- Carries the upright shafts and motor of an orbital plate shaker, and serves as its ballast: 10 to 12 kg wanted.
- Datum: spindle axis, on top of the casing's bosses.
- Spindle (0, 0): two 6202 bearings, 35 mm outside, undersides at 39 and 94 mm, a tube between, a DIN 472 circlip above.
- Idlers (±100, -104), (±52, 104): two 6000 bearings each, 26 mm outside, stacked with a tube from 39 to 95 mm. An M28 x 1 ring clamps them from above. Shaft ends reach down to 28 mm.
- Motor plate: M6 at (97.4, ±46), height 103 mm. The motor, 57 mm across, hangs between these screws down to 28 mm.
- Casing: M6 at (±108, -70), (±108, 108). Room inside: 265 mm wide, from the front wall at y = -131 mm to the circuit boards at y = 129 mm; screw towers fill the front corners beyond (±121, -120).
- Cable mounts: M4 at (-108, -40), (-108, 70), (48, -70), (48, 45), (88, 80), on the slab.
- A weight of 46 mm radius turns below, up to 3.5 mm.
- Load: 180 N rotating, 250 mm up, at 2,200 rpm.
- 2,000 a year.

Weight is wanted here, and the shafts need stiff, accurate seats. Grey iron gives both, and a sand casting needs only a pattern.

The body is a slab of 250 x 252 mm, 17 mm thick, with a tapered well round each shaft and a pillar under each motor screw. It comes to about 1.5 litres, or 11 kg. Four pads lift the slab 6 mm off the bosses, which leaves 2.5 mm above the turning weight.

Each pair of bearings and its tube share one straight bore, down to a single shoulder. All five bores are cut from above in one set-up, so the shafts stay parallel and on their centres. The spindle's bore goes on through the slab at 30 mm, to let the shaft out below. The idlers' bores are blind, with room for the shaft ends.

The wells are 52 and 38 mm across at the top, which leaves 5 mm of wall outside the M28 thread. Draft and 3 mm fillets suit the mould. Five tapped M4 holes take cable mounts.

CAD program (FreeCAD, mm):

```python
"""Drive base. The origin is on the spindle's axis at bench height, 23 mm below the top of the casing's bosses."""

import FreeCAD as App
import Part
from FreeCAD import Vector
from math import radians, tan

PITCH = {3: 0.5, 4: 0.7, 5: 0.8, 6: 1, 8: 1.25, 28: 1}
CLEAR = {3: 3.4, 4: 4.5, 5: 5.5, 6: 6.6}
CORNERS = [(-1, -1), (1, -1), (1, 1), (-1, 1)]  # from the front left, anticlockwise
UP = Vector(0, 0, 1)
BOSS_Z = 23
DRIVE_SCREWS = [(x, y) for x in (-108, 108) for y in (-70, 108)]
IDLERS = [(-100, -104), (100, -104), (52, 104), (-52, 104)]
MAIN_BEARING = (15, 35, 11)
IDLER_BEARING = (10, 26, 8)
CLIP_GROOVE = 37
CLIP_T = 1.5
CLIP_PLAY = 0.1
SEAT_FIT = 0.01
LEAD_IN = 0.4
SLAB_W, SLAB_L, SLAB_Z, PAD_H, SEAT_Z, SPOT_D, RELIEF = 250, 252, 46, 6, 39, 14, 5
UPPER_Z, LOWER_Z, LAND = 117, 62, 4  # undersides of the spindle's bearings; the well's rim over the upper one
IDLER_Z, IDLER_SPAN = 118, 48  # top of an idler's upper bearing; IDLER_LOW, RUN_OUT, RING_NOSE and RING_RIM are heights from there
IDLER_LOW = -IDLER_SPAN - IDLER_BEARING[2]
IDLER_STUD = 11
RUN_OUT = 2
RING_THREAD = 28
RING_NOSE = 5
RING_RIM = 12
MOTOR_X = 97.4
MOTOR_Z = 126
PILLAR_Y = 46
PILLARS = [(MOTOR_X, PILLAR_Y * b) for b in (-1, 1)]
WELLS = [([(0, 0)], 52, UPPER_Z + MAIN_BEARING[2] + LAND), (IDLERS, 38, IDLER_Z + RING_RIM), (PILLARS, 20, MOTOR_Z)]  # places, diameter, top
TOOLING_HOLES = [(60 * a, 30 * b) for a, b in CORNERS] + [(0, -104), (0, 104)]  # hold the casting on the mill
TIE_MOUNTS = [(-108, -40), (-108, 70), (48, -70), (48, 45), (88, 80)]


def outline(*points):
    """A face through the points."""
    return Part.Face(Part.makePolygon([*points, points[0]]))


def section(*corners):
    """An outline of (radius, height) corners, to be revolved about z."""
    return outline(*[Vector(r, 0, z) for r, z in corners])


def drafted_slab(w, l, r, z0, z1, angle):
    """A slab with rounded corners, w by l at height z0, run to z1 and narrowing by the draft angle."""
    x, y = w / 2 - r, l / 2 - r
    inset = (z1 - z0) * tan(radians(angle))
    across = outline(Vector(-w / 2, -y, z0), Vector(w / 2, -y, z0),
                     Vector(w / 2 - inset, -y, z1), Vector(inset - w / 2, -y, z1)).extrude(Vector(0, 2 * y, 0))
    along = outline(Vector(-x, -l / 2, z0), Vector(-x, l / 2, z0),
                    Vector(-x, l / 2 - inset, z1), Vector(-x, inset - l / 2, z1)).extrude(Vector(2 * x, 0, 0))
    rounds = []
    for i, (a, b) in enumerate(CORNERS):
        centre = Vector(a * x, b * y, z0)
        quarter = Part.makeCone(r, r - inset, z1 - z0, centre, UP, 90)
        rounds.append(quarter.rotated(centre, UP, 180 + 90 * i))
    return across.multiFuse([along] + rounds).removeSplitter()


def tapped(d, depth):
    """A blind thread down from z = 0, drilled three pitches deeper."""
    core, deep = (d - PITCH[d]) / 2, depth + 3 * PITCH[d]
    profile = section((0, 0), (d / 2, 0), (d / 2, -depth), (core, -depth), (core, -deep), (0, -deep - 0.6 * core))
    return profile.revolve(Vector(0, 0, 0), UP, 360)


def seat(outside, depth, room, *mouth):
    """A bearing seat, down from the top of its bearings, with the room under it; mouth: the corners above."""
    r, relief = (outside - SEAT_FIT) / 2, (outside - RELIEF) / 2
    profile = section((0, mouth[0][1]), *mouth, (r, -depth), (relief, -depth), (relief, -depth - room), (0, -depth - room))
    return profile.revolve(Vector(0, 0, 0), UP, 360)


def cast_drive_base():
    """Slab, bearing wells, motor pillars and the pads under it."""
    slab = drafted_slab(SLAB_W, SLAB_L, 22, BOSS_Z + PAD_H, SLAB_Z, 2)
    bosses = []
    for places, d, top in WELLS:
        for x, y in places:
            bosses.append(Part.makeCone(d / 2 + (top - SLAB_Z) * tan(radians(1.5)), d / 2, top - SLAB_Z, Vector(x, y, SLAB_Z)))
    for x, y in DRIVE_SCREWS:
        bosses.append(Part.makeCone(11 - 0.1 * PAD_H, 11, PAD_H, Vector(x, y, BOSS_Z)))
    iron = slab.multiFuse(bosses).removeSplitter()
    feet = [e for e in iron.Edges if len(e.Vertexes) == 1 and abs(e.CenterOfMass.z - SLAB_Z) < 1e-4]
    return iron.makeFillet(3, feet)


main, idler, tap = (MAIN_BEARING[1] - SEAT_FIT) / 2, (IDLER_BEARING[1] - SEAT_FIT) / 2, RING_THREAD / 2
groove, core = CLIP_T + CLIP_PLAY, tap - PITCH[RING_THREAD] / 2

main_seat = seat(MAIN_BEARING[1], UPPER_Z + MAIN_BEARING[2] - LOWER_Z, LOWER_Z, (main + LEAD_IN, LAND), (main, LAND - LEAD_IN),
                 (main, groove), (CLIP_GROOVE / 2, groove), (CLIP_GROOVE / 2, 0), (main, 0))
idler_seat = seat(IDLER_BEARING[1], -IDLER_LOW, IDLER_STUD + 2, (tap, RING_RIM), (tap, RING_NOSE - 1), (core, RING_NOSE - 1),
                  (core, RUN_OUT), (idler + LEAD_IN, RUN_OUT), (idler, RUN_OUT - LEAD_IN))

cuts = [main_seat.translated(Vector(0, 0, UPPER_Z + MAIN_BEARING[2]))]
cuts += [idler_seat.translated(Vector(x, y, IDLER_Z)) for x, y in IDLERS]
for x, y in DRIVE_SCREWS:
    cuts.append(Part.makeCylinder(CLEAR[6] / 2, SEAT_Z, Vector(x, y, 0)))
    cuts.append(Part.makeCylinder(SPOT_D / 2, SLAB_Z - SEAT_Z, Vector(x, y, SEAT_Z)))
cuts += [Part.makeCylinder(CLEAR[6] / 2, SLAB_Z, Vector(x, y, 0)) for x, y in TOOLING_HOLES]
cuts += [tapped(6, 14).translated(Vector(x, y, MOTOR_Z)) for x, y in PILLARS]
cuts += [tapped(4, 10).translated(Vector(x, y, SLAB_Z)) for x, y in TIE_MOUNTS]

iron = cast_drive_base()
for tool in cuts:
    iron = iron.cut(tool)

result = iron
Part.show(result)
```
